Two neighbouring ball turns in a carriage's end cap need an inner wall, and the grease must get past it to the tracks.

Datum: x from the rail's centre, z from the carriage's underside, y from the steel face that backs the piece; mm.
- Balls: 4 mm, in 4.5 mm channels. They turn through 180° at 3.9 radius, from x 10, z 5.9 and 12.5 to x 17.53, z 3.88 and 14.52.
- Cap: half-round pockets of 3.95 radius, 6.1 wide at the middle, about the turns' axes; between them a recess 4.8 wide, 1.9 deep, centred at x 13.77, z 9.2; a 1.5 mm hole at x 15.1, z 9.2, to y 4.1.
- Grease comes down the steel face at x 13.77, in a groove 1.2 wide and 0.8 deep that ends at z 12.5. Both loaded tracks need an equal share.
- The piece must stay in the cap during assembly.
- Each carriage has four such places, left and right: 800,000 a year.

With 800,000 a year and left and right places to fill, one shape should serve all. The guide is therefore symmetric about mid-height, and turning it over suits the other side. It is moulded in acetal and parted at its flat back, which keeps flash off all but the ends of the ball path.

Two half-round saddles, 6 mm wide and 5.5 mm at the rim, stand on a web 1.8 mm thick. The ball channel cut into them leaves an inner wall of 1.65 mm radius. They have 0.05 mm of play in the cap's pockets, so the pin alone grips: at 1.58 mm it is 0.08 mm tight in its hole, with a 0.3 mm chamfer to start it.

A duct in the flat back takes the grease under the upper turn to a 2.6 mm well at mid-height. From there two like feeds, 1 mm wide and 0.8 mm deep, run toward the two loaded tracks, so neither has the shorter way.

The part in FreeCAD (millimetres):

```python
"""Return guide, lying on its flat back: x is the brief's x, y the brief's z (up), and z the brief's y (away from the steel face)."""

import FreeCAD as App
import Part
from FreeCAD import Vector
from math import atan2, cos, degrees, hypot, radians, sin

BORE_D = 4.5
ROW_X, ROW_DZ, MID_Z = 10, 3.3, 9.2
TURN_R, TURN_SLOPE = 3.9, 15
TURN_X = ROW_X + TURN_R * cos(radians(TURN_SLOPE))
LEAD_IN = 0.3  # chamfer at the pin's tip
PIN_D = 1.5
DUCT_W, DUCT_DEPTH, FEED_W = 1.2, 0.8, 1  # grease ducts
FLARE, FLARE_L = 0.2, 1.2  # the turns' mouths are wider than the return bores
GRIP = 0.08  # the pin is this much wider than its hole
SADDLE_W, SADDLE_RIM_W, WEB_W, WEB_T, WELL_D = 6, 5.5, 4.7, 1.8, 2.6
PEG_X, PEG_L = 15.1, 2  # the guide's pin, pressed into the cap
ROWS = [(ROW_X, MID_Z + level * ROW_DZ) for level in (1, -1)]


def turn_plane(level):
    """The plane of one turn on an end face: loaded row at x = -TURN_R, return bore at x = TURN_R, y outward."""
    across = Vector(cos(radians(TURN_SLOPE)), level * sin(radians(TURN_SLOPE)), 0)
    origin = Vector(ROW_X, MID_Z + level * ROW_DZ, 0) + across * TURN_R
    outward = Vector(0, 0, 1)
    return App.Placement(origin, App.Rotation(across, outward, across.cross(outward), "XYZ"))


def saddle():
    """The half-round saddle that the balls turn about."""
    half, edge = SADDLE_W / 2, SADDLE_RIM_W / 2
    profile = Part.makePolygon([
        Vector(0, 0, -half),
        Vector(TURN_R, 0, -edge),
        Vector(TURN_R, 0, edge),
        Vector(0, 0, half),
        Vector(0, 0, -half),
    ])
    return Part.Face(profile).revolve(Vector(0, 0, 0), Vector(0, 0, 1), 180)


def ball_turn():
    """The balls' way round one saddle, flared toward the return bore."""
    flare = Part.makeCone(
        BORE_D / 2 + FLARE, BORE_D / 2 - FLARE, FLARE_L, Vector(TURN_R, 0, 0), Vector(0, 1, 0)
    )
    bore = Part.Circle(Vector(TURN_R, 0, 0), Vector(0, -1, 0), BORE_D / 2)
    way = Part.Face(Part.Wire(bore.toShape())).revolve(Vector(0, 0, 0), Vector(0, 0, 1), 180)
    return way.fuse(flare)


def guide_ducts():
    """The duct passes under the upper turn to a well at mid-height, from which two like feeds run to the raceways' mouths."""
    well = Vector(TURN_X, MID_Z, 0)
    duct = Part.makeBox(DUCT_W, 2 * MID_Z, DUCT_DEPTH, Vector(TURN_X - DUCT_W / 2, 0, 0))
    ducts = [Part.makeCylinder(WELL_D / 2, DUCT_DEPTH, well)]
    for x, y in ROWS:
        dx, dy = x - TURN_X, y - MID_Z
        feed = Part.makeBox(hypot(dx, dy), FEED_W, DUCT_DEPTH, well - Vector(0, FEED_W / 2, 0))
        feed.rotate(well, Vector(0, 0, 1), degrees(atan2(dy, dx)))
        ducts.append(feed)
    return duct.multiFuse(ducts)


web_l = ROW_DZ + 1
web = Part.makeBox(WEB_W, web_l, WEB_T, Vector(TURN_X - WEB_W / 2, MID_Z - web_l / 2, 0))
peg_r, peg_top = (PIN_D + GRIP) / 2, WEB_T + PEG_L
peg = Part.makeCylinder(peg_r, peg_top - LEAD_IN, Vector(PEG_X, MID_Z, 0))
tip = Part.makeCone(peg_r, peg_r - LEAD_IN, LEAD_IN, Vector(PEG_X, MID_Z, peg_top - LEAD_IN))
guide = web.fuse(peg).fuse(tip)

turns = [turn_plane(1), turn_plane(-1)]
for turn in turns:
    body = saddle()
    body.Placement = turn
    guide = guide.fuse(body)
for turn in turns:
    way = ball_turn()
    way.Placement = turn
    guide = guide.cut(way)

result = guide.cut(guide_ducts()).removeSplitter()
Part.show(result)
```
